- Job: hold the leads of a valve driver so that a tug on one does not reach its plug.
- The leads lie across a flat printed rest, 67 mm long and 10 mm wide, in grooves 6 mm wide. They stand proud of it by 0.4 mm (eight leads of 1.6 mm), 0.6 mm (one of 2.5 mm) and 1 mm (one of 4 mm).
- Datum: the rest's middle. It has pilot holes for 2.9 mm tapping screws, 9.5 mm long, at −22, 0 and 22 mm, each 9 mm deep.
- Load: a hand's pull on a lead.
- Leads are changed now and then, with a screwdriver. Indoors, on a bench; one needed.

Since the rest already has grooves of the right depth, the clamp can be a plain flat bar. Screwed down until it touches the rest, it squeezes each lead by the amount that stands proud, a quarter of its thickness, whatever its size.

It covers the whole rest, 67 x 10 mm, and is 3 mm thick. That leaves 6.5 mm of each screw in the plastic below, short of the hole's bottom. Three 3.4 mm holes, 22 mm apart, let the screws pass freely, so only the rest is threaded. The middle screw keeps the bar from bowing up over the leads.

The lower edges have a 0.6 mm chamfer, so a lead pulled upward does not bend over a sharp corner. I print it flat in PETG.

CAD program (CadQuery, mm):

```python
"""Lead clamp."""

import cadquery as cq

CLEARANCE = {3: 3.4, 4: 4.5, 5: 5.5}
RELIEF_AT, RELIEF_L, RELIEF_W, RELIEF_T, RELIEF_PITCH = (-0.5, 60), 67, 10, 3, 22
RELIEF_SCREWS = [(RELIEF_AT[0] + k * RELIEF_PITCH, RELIEF_AT[1]) for k in (-1, 0, 1)]

result = (
    cq.Workplane("XY")
    .box(RELIEF_L, RELIEF_W, RELIEF_T, centered=(True, True, False))
    .edges("|Z")
    .fillet(2)
    .faces("<Z")
    .edges()
    .chamfer(0.6)
    .faces(">Z")
    .workplane(origin=(0, 0, RELIEF_T))
    .rarray(RELIEF_PITCH, 1, len(RELIEF_SCREWS), 1)
    .hole(CLEARANCE[3])
)
```
